Dust must not creep between a small screen and the frame in front of it, and the glass must not touch hard plastic. All sizes are centred on the picture.
- Frame window: 28.6 x 28.4 mm. The picture is 27.7 mm square.
- Screen: 31.5 mm wide, in a pocket 31.7 mm wide that reaches 15.85 mm above centre and 18.05 mm below. The screen's flat front reaches 15.75 mm above and below centre; below that it steps back 0.6 mm.
- Gap between frame and glass: 0.3 mm.
- Rails press on the screen's back along a square, 15.15 mm from the centre on all sides.
- The part must not be visible through the window.
- One per device, 50,000 a year; dry rooms.

A soft ring 0.3 mm thick when squeezed is a job for adhesive foam, cut on a steel-rule die. Foam 0.5 mm thick is squeezed by 40 percent, which takes up the scatter of frame and screen and cushions the glass.

The outside is 31.7 mm square, so the pocket's sides place it across. In height only the pocket's top does, as 2.2 mm stay free below: push the gasket up against the top before sticking it down. Left low, it would cover the picture's upper edge. It is square although the screen is taller, because the stepped lower edge offers nothing to seal on.

The opening is 29.1 mm square. Its edge stays 0.25 mm behind the window's sides and 0.35 mm behind its top and bottom, out of sight from straight ahead. From more than about 40 degrees to the side it comes into view in the 0.3 mm gap, and there the part misses the brief. A wider opening only moves that angle: hidden from every side, the foam would have no band left to seal on. So it must be black, like the screen's border, and then does not stand out. The opening leaves a band 1.3 mm wide, and the rails press straight behind it, so the screen's frame is clamped and not bent. Corners are 0.5 mm, inside and out.

The model, in CadQuery:

```python
"""Display gasket."""

import cadquery as cq

CLOSE_PLAY = 0.1  # round the display, in its pocket
DISPLAY_W = 31.5
DISPLAY_GASKET_T = 0.5
DIE_R = 0.5
DISPLAY_GASKET_W, DISPLAY_GASKET_OPEN = DISPLAY_W + 2 * CLOSE_PLAY, 29.1  # set back from the window's edge
thickness = DISPLAY_GASKET_T
outline = (DISPLAY_GASKET_W, DISPLAY_GASKET_W)
window = (DISPLAY_GASKET_OPEN, DISPLAY_GASKET_OPEN)

opening = cq.Workplane("XY").rect(*window).extrude(thickness).edges("|Z").fillet(DIE_R)

result = (
    cq.Workplane("XY")
    .rect(*outline)
    .extrude(thickness)
    .edges("|Z")
    .fillet(DIE_R)
    .cut(opening)
)
```
